A centrifuge rotor is clamped by an M6 nut that needs a smooth cover, which the user also holds to turn the rotor from one tube to the next. From the rotor's upper face, a ring 23 mm across stands 2.3 mm high, the nut (10 mm across its flats) lies between 2.3 and 7.5 mm, and the stud ends at 10.5 mm; tube caps lean in overhead, to 20 mm radius at height 9 and 13 mm at height 17. It must stay on at 4000 rpm yet pull off for service, and 10,000 are made a year.

The nut itself is the best thing to hold on to, so the cap has a hexagon socket, 10.2 mm across flats, with six small ribs. Each rib bites 0.15 mm into its space and is crushed by the nut, which takes up the tolerance of both parts. Pointed rib ends lead the nut in.

It is injection moulded in polypropylene, which gives without cracking when it is pushed on or pulled off. The socket's ceiling is 5 mm up and lands on the nut, leaving the rim 0.2 mm above the rotor's ring.

A dome, 13 mm high over all, clears the stud's end and gives the fingers a hold, while staying well inside the leaning tube caps. The skirt is 19.2 mm wide. The space between skirt and socket is cored out to keep the walls thin: 1.2 to 1.3 mm in the skirt, and from 0.9 mm at the socket's corners to 1.9 mm at its flats.

The part in FreeCAD (millimetres):

```python
"""Rotor cap; heights count from its rim, 2.5 above the rotor's upper face."""

import math

import FreeCAD as App
import Part
from FreeCAD import Vector

CAP_R, CAP_SHOULDER, CAP_DOME, CAP_H, CAP_WALL = 9.6, 6.5, 6.9, 13, 1.5
CRUSH_R, CRUSH, SOCKET_PLAY = 0.5, 0.15, 0.1  # ribs that the nut flattens
Z = Vector(0, 0, 1)


def dome_arc(top, r, z):
    """Leaves the axis level at height top and ends at radius r, height z."""
    radius = (r**2 + (top - z) ** 2) / (2 * (top - z))
    half = math.atan2(top - z, r)
    middle = Vector(radius * math.sin(half), 0, top - radius * (1 - math.cos(half)))
    return Part.Arc(Vector(0, 0, top), middle, Vector(r, 0, z)).toShape()


def round_corner(before, corner, after, radius):
    """Gives the start, middle and end of the arc that rounds the corner."""
    back = (before - corner).normalize()
    on = (after - corner).normalize()
    half = back.getAngle(on) / 2
    reach = radius / math.tan(half)
    middle = corner + (back + on).normalize() * (radius / math.sin(half) - radius)
    return corner + back * reach, middle, corner + on * reach


def hexagon(flat, z):
    """Has its flats at the given distance from the axis."""
    corner = Vector(flat / math.cos(math.radians(30)), 0, z)
    turns = [App.Rotation(Z, 60 * i) for i in range(6)]
    points = [turn.multVec(corner) for turn in turns]
    return Part.makePolygon(points + points[:1])


def crush_rib(high):
    """Stands on its pointed end, which leads the nut in."""
    point = Part.makeCone(CRUSH_R - CRUSH - SOCKET_PLAY, CRUSH_R, 1)
    return point.fuse(Part.makeCylinder(CRUSH_R, high - 1, Vector(0, 0, 1)))


ceiling = CAP_SHOULDER - CAP_WALL
inner = CAP_DOME - CAP_WALL
dome_foot = Vector(CAP_DOME, 0, CAP_SHOULDER)
start, middle, end = round_corner(
    dome_foot, Vector(CAP_R - 0.4, 0, CAP_SHOULDER), Vector(CAP_R, 0, 0), 1.2)
outline = Part.makePolygon([end] + [Vector(r, 0, z) for r, z in [
    (CAP_R, 0),
    (CAP_R - CAP_WALL + 0.2, 0),
    (CAP_R - CAP_WALL, ceiling),
    (CAP_DOME, ceiling),
    (CAP_DOME - 0.1, 0),
    (4.5, 0),
    (4.5, ceiling),
    (inner - 0.5, ceiling),
    (inner - 0.6, CAP_SHOULDER + 0.2),
]])
section = Part.Wire([
    Part.makeLine(dome_foot, start),
    Part.Arc(start, middle, end).toShape(),
    outline,
    dome_arc(CAP_H - CAP_WALL, inner - 0.6, CAP_SHOULDER + 0.2),
    Part.makeLine(Vector(0, 0, CAP_H - CAP_WALL), Vector(0, 0, CAP_H)),
    dome_arc(CAP_H, CAP_DOME, CAP_SHOULDER),
])
cap = Part.Face(section).revolve(Vector(0, 0, 0), Z, 360)

# grips an M6 nut, 10 across its flats
flat = 5 + SOCKET_PLAY
socket = Part.makeLoft(
    [hexagon(flat, 0), hexagon(flat - ceiling * math.tan(math.radians(0.6)), ceiling)],
    True, True)
cap = cap.cut(socket)
rib = crush_rib(ceiling).removeSplitter().translated(Vector(5 - CRUSH + CRUSH_R, 0, 0))
ribs = [rib.rotated(Vector(0, 0, 0), Z, 30 + 60 * i) for i in range(6)]

result = cap.fuse(ribs).removeSplitter()
Part.show(result)
```
